An equipment cart has an open basket for straps and cuffs, hung from a rim of 6 mm steel rod. Nine equal parts, 36 mm apart, form its floor and two of its sides. Heights are downward from the top of the rim.

- The rim's inner faces are 223 mm apart, and each part is fixed to both.
- Three lengthwise steel wires, 4 mm thick, cross underneath; their upper sides are 142 mm down.
- Nothing may stand above the rim, where hands reach in.
- Load: 5 kg of accessories, spread over the floor.
- Indoors, wiped clean, painted with the cart.
- 540 a year.

One bent wire can be floor and both sides at once, so each part is a U of 4 mm S235 wire, which welds readily to the steel rim and the crossing wires. The legs are 219 mm apart between centres, so their outsides touch the rim's inner faces along the weld. They rise 140 mm from the floor's centre line and end level with the rim's top, so none stands above it. The underside then lies on the lengthwise wires.

Square-cut ends would scratch a hand. The rim is round and falls away 3 mm to where a leg touches it, so their sharp edges would lie bare just inside it. Both ends are therefore rounded by 1 mm all round.

The two bends have a 10 mm radius at the centre line, the same on both sides, so one bending tool and one stop setting serve all 540 a year.

With 5 kg spread over nine wires, each floor span carries 5.5 N: 5.5 x 219 / 8 = 150 N mm, or 24 MPa. The gaps between wires are 32 mm.

The model, in CadQuery:

```python
"""Cross wire, lying on its side: x runs down from the rim's top, and y across the basket from one leg's centre line."""

import cadquery as cq

CART_COLUMN_Y = 130
CART_COLUMN_H = 25
BASKET_DEPTH = 140
RIM_D = 6
WIRE_D = 4
WIRE_R = 10
END_R = 1  # the ends lie bare beside the round rim, where hands reach in
RIM_Y = CART_COLUMN_Y - (CART_COLUMN_H + RIM_D) / 2
WIRE_IN = (RIM_D + WIRE_D) / 2

half = RIM_Y - WIRE_IN
leg = BASKET_DEPTH - WIRE_R

path = (
    cq.Workplane("XY")
    .hLine(leg)
    .tangentArcPoint((WIRE_R, WIRE_R))
    .vLine(2 * (half - WIRE_R))
    .tangentArcPoint((-WIRE_R, WIRE_R))
    .hLine(-leg)
)

result = (
    cq.Workplane("YZ")
    .circle(WIRE_D / 2)
    .sweep(path)
    .faces("<X")
    .edges()
    .fillet(END_R)
)
```
